The last gear in a toy's drive turns the axle of a road wheel, and also supports that axle's outer end. With z along the axle, the 2 mm knurled steel axle ends at z = 12.2, a fixed bush ends at 6.0, and the gearbox lid lies from 10.4 to 13.4 with a 4.2 mm hole. The driving pinion has 9 teeth of module 0.5 and 20 degrees, shift +0.4, is 10.25 mm away and fills z = 5.6 to 10.2; the ratio is 9:32. Torque reaches 77 N mm when the wheel is jammed, in either direction. The wheel is pressed on the axle's other end last, with the lid already closed, so the press needs something to push against. Yearly need: 400,000.

Jammed, the teeth carry 77 / 8 = 9.6 N, which acetal takes easily over a 3.7 mm face. Injection moulding makes the 32 teeth, hub and journal in one piece.

The bore is 1.95 mm, so the knurled axle bites with 0.05 mm of press over 6 mm of length. It is closed at the end by 1.2 mm of plastic. That sets the axle's depth without a gauge.

Beyond the teeth a 5.4 mm shoulder stops 0.2 mm short of the lid. A 4 mm journal then runs in the lid's hole and ends flush with its outer face, where an anvil can support it while the wheel is pressed on.

A solid gear this wide would sink and pull its teeth out of round. A recess from the inner side leaves a 1.4 mm web and a rim 1.2 mm thick under the teeth. Shift of -0.4 matches the pinion at the standard centre distance.

The part in CadQuery (millimetres):

```python
"""Output gear."""

import math
import cadquery as cq


def sin(angle):
    return math.sin(math.radians(angle))


def cos(angle):
    return math.cos(math.radians(angle))


def tan(angle):
    return math.tan(math.radians(angle))


def polar(radius, angle):
    return radius * cos(angle), radius * sin(angle)


PRESS = 0.05  # under a pin or a knurled shaft; knurls are drawn plain
LEAD_IN = 0.3
WHEEL_W = 7
WHEEL_Z = -6.5
AXLE_D = 2
AXLE_L = 21
HUB_END = 1.2
AXLE_Z = WHEEL_Z - WHEEL_W / 2 + HUB_END
JOURNAL_D, OUTPUT_HUB_D = 4, 5.4  # the output gear's own hub runs in the lid
MODULE, DEDENDUM = 0.5, 1.4
WHEEL_TOOTH = (-0.4, 1, 0.1)
STAGES = [(10, 32), (9, 34), (9, 32)]  # teeth of pinion and wheel, from the motor on
FACES, LAYERS, END_PLAY, GEAR_WEB = (1.5, 1.9, 3.7), (1.6, 3.7, 6.2), 0.2, 1.4
GEAR_HUB_D = 3.5
CASE_RIM = 10.4


def turned(profile):
    """The profile (radius, height) revolved about Z."""
    return cq.Workplane("XZ").polyline(profile).close().revolve(360, (0, 0), (0, 1))


def bore(d, mouth, floor):
    """A hole along Z, d at its floor, with a lead-in at its mouth."""
    lead, r = math.copysign(LEAD_IN, floor - mouth), d / 2
    return turned([(0, mouth), (r + LEAD_IN, mouth), (r, mouth + lead), (r, floor), (0, floor)])


def teeth(count, form, z):
    """Involute teeth of 20 degrees, one of them on +X."""
    pitch, (shift, addendum, thinning) = MODULE * count / 2, form
    base, tip, root = pitch * cos(20), pitch + MODULE * (addendum + shift), pitch - MODULE * (DEDENDUM - shift)

    def involute(r):
        return math.degrees(math.sqrt(r * r - base * base) / base - math.acos(base / r))

    half = math.degrees((MODULE * (math.pi / 2 + 2 * shift * tan(20)) - thinning) / (2 * pitch)) + involute(pitch)
    flank = [(r, half - involute(r)) for r in (base + (tip - base) * part for part in (0, 0.15, 0.4, 0.7, 1))]
    outline = cq.Workplane("XY", origin=(0, 0, z)).moveTo(*polar(root, -half))
    for tooth in (360 * k / count for k in range(count)):
        rising = [polar(r, tooth - angle) for r, angle in flank]
        falling = [polar(r, tooth + angle) for r, angle in reversed(flank)]
        outline = (
            outline.lineTo(*rising[0])
            .spline(rising[1:], includeCurrent=True)
            .threePointArc(polar(tip, tooth), falling[0])
            .spline(falling[1:], includeCurrent=True)
            .lineTo(*polar(root, tooth + half))
            .threePointArc(polar(root, tooth + 180 / count), polar(root, tooth + 360 / count - half))
        )
    return outline.close()


layer, web, hub, rim = LAYERS[2], LAYERS[2] + FACES[2] - GEAR_WEB, GEAR_HUB_D / 2 + 0.5, MODULE * STAGES[2][1] / 2 - 2.1
shoulder, end, r = CASE_RIM - END_PLAY, AXLE_Z + AXLE_L + HUB_END, JOURNAL_D / 2

recess = turned([(hub, layer), (rim, layer), (rim - 0.2, web), (hub + 0.2, web)])
journal = turned([
    (0, web), (OUTPUT_HUB_D / 2, web), (OUTPUT_HUB_D / 2, shoulder), (r, shoulder),
    (r, end - LEAD_IN), (r - LEAD_IN, end), (0, end),
])

result = (
    teeth(STAGES[2][1], WHEEL_TOOTH, layer)
    .extrude(FACES[2])
    .cut(recess)
    .union(journal)
    .cut(bore(AXLE_D - PRESS, layer, AXLE_Z + AXLE_L))
)
```
